- Ties the two diaphragms of an air-driven pump together, so that one pulls the other back.
- Datum: its middle, at mid-stroke. It moves 15 mm each way, about 200 cycles a minute.
- Runs in two plastic bushes, bore 18.15 mm once pressed in, from 37 to 53 mm either side of the datum.
- Lip seals for an 18 mm rod sit at 31 to 37 mm, each side, and hold 7 bar air. The shaft is pushed through them at assembly.
- Steel washers, 10.5 × 20, bear on its end faces at ±84.4 mm. An M10 bolt goes 16.5 mm into each end.
- Pull: 10.6 kN at worst, the whole thrust of 7 bar air on one diaphragm when the pump's outlet is open.
- The fitter must be able to hold it with a spanner while tightening the first bolt.
- Air may be damp; grease is applied only at assembly.
- 5,000 a year.

Damp air and rubbing seals ask for a surface that neither rusts nor scores, so this is 420 stainless, turned, hardened and ground to 18 mm.

Both ends are tapped M10, 21 mm deep, for a bolt that enters 16.5. Two flats 16 mm across and 10 mm long take the spanner at each end. The weakest section is there, round the thread: about 165 mm² is left, so 10.6 kN gives 64 MPa.

The flats lie 69 to 79 mm from the middle. The seals sweep the shaft only out to 37 + 15 = 52 mm, so they never meet a flat in running. They do at assembly, so the flats run out in 30° ramps and the ends have a slim lead-in, 2 mm long and 0.8 deep, that opens the lips without cutting them. Both ends are alike, so it can go in either way round.

The part in build123d (millimetres):

```python
"""Shaft."""

from math import radians, tan
from build123d import *

GASKET_FIT = 0.9
BLOCK_END = 53
SHAFT_D = 18
AIR_COVER_H = 41.5
INNER_H = 14
SPIGOT = 3
AIR_X = BLOCK_END + GASKET_FIT
RUBBER_X = AIR_X + AIR_COVER_H
HUB_X = RUBBER_X - INNER_H
SHAFT_END, SHAFT_BOLT, SHAFT_TAP, FLAT_AF, FLAT_L = HUB_X + SPIGOT, 10, 21, 16, 10
FLAT_X = HUB_X - 2 - FLAT_L / 2
FLAT_RAMP = 30
CUT = Mode.SUBTRACT


def outline(*corners):
    """A polygon; a third number rounds that corner."""
    with BuildSketch() as s:
        with BuildLine():
            Polyline([c[:2] for c in corners], close=True)
        make_face()
        for c in corners:
            if len(c) == 3:
                fillet(s.vertices().sort_by_distance(c[:2])[0], c[2])
    return s.sketch


def turned(*corners, plane=Plane.XY):
    """A round body about the plane's x axis, from corners (along, radius)."""
    with BuildPart() as p:
        with BuildSketch(plane):
            add(outline(*corners))
        revolve(axis=Axis(plane.origin, plane.x_dir))
    return p.part


def drilled(d, depth, tap=0, tap_depth=0):
    """A hole down from z = 0 with the drill's point, and its thread at the major diameter."""
    mouth = [(0, tap / 2), (-tap_depth, tap / 2), (-tap_depth, d / 2)] if tap else [(0, d / 2)]
    return turned((0, 0), *mouth, (-depth, d / 2), (-depth - d / 2 * tan(radians(20)), 0), plane=Plane.ZX)


r, ramp = SHAFT_D / 2, FLAT_L / 2 + 2 / tan(radians(FLAT_RAMP))
with BuildPart() as p:
    add(turned((0, 0), (0, r), (SHAFT_END - 2, r), (SHAFT_END, r - 0.8), (SHAFT_END, 0)))
    add(Plane.YZ * Pos(0, 0, SHAFT_END) * drilled(8.5, SHAFT_TAP + 4, SHAFT_BOLT, SHAFT_TAP), mode=CUT)
    with BuildSketch(Plane.XZ):  # spanner flats, ramped to pass the seals
        add(Pos(FLAT_X, FLAT_AF / 2) * outline((-FLAT_L / 2, 0), (FLAT_L / 2, 0), (ramp, 2), (-ramp, 2)))
        mirror(about=Plane.XZ)
    extrude(amount=r, both=True, mode=CUT)
    mirror(about=Plane.YZ)

result = p.part
```
